- Upper pivot of a curved machine door that swings 75° by hand. The door's weight stands on two rollers at its foot, so the pivot only keeps it on its axis.
- Heights from the underside of the door's top plate:
  - top plate, 0 to 5 mm, hole 20.2 mm
  - nut plate, 12.5 to 22.5 mm, hole 34 mm
  - roof sheet, 22.5 to 25 mm, hole 26 mm
  - bearing insert, 27 to 58 mm, bore 20 mm, its centre at 38 mm
- The door is standing in place when the roof, with the bearing on it, is lowered over the pivot.
- Side load: 300 N, allowed for someone leaning on the door.
- Oil mist below the roof.
- One per machine, 24 machines a year.

A plain headed pin does this, because it carries no weight. It is turned from S235 bar, which welds readily to the door's top plate.

The shank is 20 mm to suit the bearing. Strength doesn't decide that size: the shank has play in the plate, so it bends from the head, 38 mm below the 300 N, and 300 x 38 / (π x 20³ / 32) = 14.5 N/mm². The shank passes the roof's hole with 3 mm all round.

It is 60 mm long from the plate's underside, so it fills the bearing insert and ends 2 mm above it. A 1 mm chamfer leads it in as the roof comes down.

Below the plate is a head 36 mm across and 6 mm thick. The pin goes in from underneath until this head lies flat on the plate. That sets it square despite the 0.2 mm of play in the hole, and gives the weld a rim well away from the running surface.

CAD program (build123d, mm):

```python
"""Work door pin."""

from build123d import *

Z = Vector(0, 0, 1)
HERE = Location()
EDGE = 1  # the chamfer on turned corners
ROOF_Z = 2810
DOOR_Z = (765, 2785)


def spot(place, *point):
    """Where a point of a placed piece lies in the machine."""
    return (place * Pos(*(point or (0, 0, 0)))).position


def heading(place, way=Z):
    return spot(place, *way) - spot(place)


def outline(plane, points):
    """A closed sketch through (u, v), or (u, v, radius) at a round corner."""
    with BuildSketch(plane) as sketch:
        Polygon(*[tuple(p)[:2] for p in points], align=None)
        for u, v, r in (p for p in points if isinstance(p, tuple) and len(p) == 3 and p[2]):
            fillet(sketch.vertices().sort_by_distance((u, v, 0))[0], r)
    return sketch.sketch


def turned(profile, at=HERE, mode=Mode.ADD, arc=360):
    """A closed profile of (diameter, z), turned about z."""
    section = outline(Plane(at * Plane.XZ.location), [(p[0] / 2, *p[1:]) for p in profile])
    revolve(section, Axis(spot(at), heading(at)), arc, mode=mode)


def lathed(start, outside, inside=0, edge=EDGE, at=HERE):
    """A turned piece from z = start; outside and inside are steps of (diameter, up to z), or inside is one bore. Its corners are chamfered."""
    def stairs(steps):
        return [Vector(d / 2, z) for (d, end), (_, begin) in zip(steps, [(0, start), *steps]) for z in (begin, end)]

    corners = stairs(outside) + stairs(inside if isinstance(inside, list) else [(inside, outside[-1][1])])[::-1]
    profile = []
    for k, p in enumerate(corners):
        back, on = corners[k - 1] - p, corners[(k + 1) % len(corners)] - p
        stands_out = p.X > 0 and on.cross(back).Z > 0 and min(back.length, on.length) > 2 * edge
        profile += [p + back.normalized() * edge, p + on.normalized() * edge] if stands_out else [p]
    turned([(2 * p.X, p.Y) for p in profile], at)


with BuildPart() as pin:
    lathed(-6, [(36, 0), (20, ROOF_Z - DOOR_Z[1] + 35)])

result = pin.part
```
